We need the rear member of a square base frame that carries a seated person's mast. Take the middle of its top face as datum.

- Two side rails, 30 x 30 slotted profile, butt against its front face at 255 to each side. Their outer faces are 540 apart. Cast corner brackets with M6 screws join them.
- The mast stands on its top face at the middle. M6 screws hold the mast's gussets down at 80 and 150 to each side.
- A deck lies on its top face. A rib's notch, 30 deep, passes under its middle.

With the person seated, the mast pulls up with 1,950 N. The frame is used indoors. One is needed a year, and the exact places of brackets and gussets are settled at assembly.

The notch fixes the depth at 30, and the screws' places must be able to shift. That points to the same slotted 30 x 30 profile as the side rails, in 6063-T6: slot nuts take every M6 screw, so the bar has no holes at all.

The pull sets the stress. If the inner screws take all of it, each side sees 975 N at 175 mm from the side rail, or 171 Nm. The section modulus is about 2.4 cm³, which gives about 70 MPa, well below yield.

I saw it to 540, so that it covers the ends of both side rails and finishes flush with their outer faces. The corner brackets then sit inside the frame. Sawing square is the only operation.

CAD program (FreeCAD, mm):

```python
"""Rear rail.

It runs along z, with the origin at the middle of the bar. y is up: the brief's datum, the middle of the top face, is at y = 15. The front face is on x = -15.
"""

import math
import FreeCAD as App
import Part
from FreeCAD import Vector

Z = Vector(0, 0, 1)

# Slotted aluminium profile
size = 30
slot = 8.2
lip = 2.2
room = 16.5
floor = 6
web = 1.6
corner = 2
core = 6.8

RAIL = 255
start, end = -RAIL - size / 2, RAIL + size / 2


def profile():
    """The section of a slotted profile."""
    half, under = size / 2, size / 2 - lip
    flank = [(slot / 2, half), (slot / 2, under), (room / 2, under),
             (room / 2, room / 2 + web), (floor - web, floor)]
    points = [(half - corner, half)] + flank + [(-x, y) for x, y in flank[::-1]] + [(corner - half, half)]

    # One side with its slot and a rounded corner, repeated round the centre
    middle = half - corner + corner * math.sqrt(0.5)
    arc = Part.Arc(Vector(corner - half, half, 0), Vector(-middle, middle, 0), Vector(-half, half - corner, 0))
    side = Part.Wire(Part.makePolygon([Vector(x, y, 0) for x, y in points]).Edges + [arc.toShape()])
    edges = []
    for turn in (0, 90, 180, 270):
        edges += side.rotated(Vector(0, 0, 0), Z, turn).Edges

    outline = Part.Face(Part.Wire(edges))
    bore = Part.Face(Part.Wire(Part.makeCircle(core / 2)))
    return outline.cut(bore).Faces[0]


section = profile().translated(Z * start)
result = section.extrude(Z * (end - start))
Part.show(result)
```
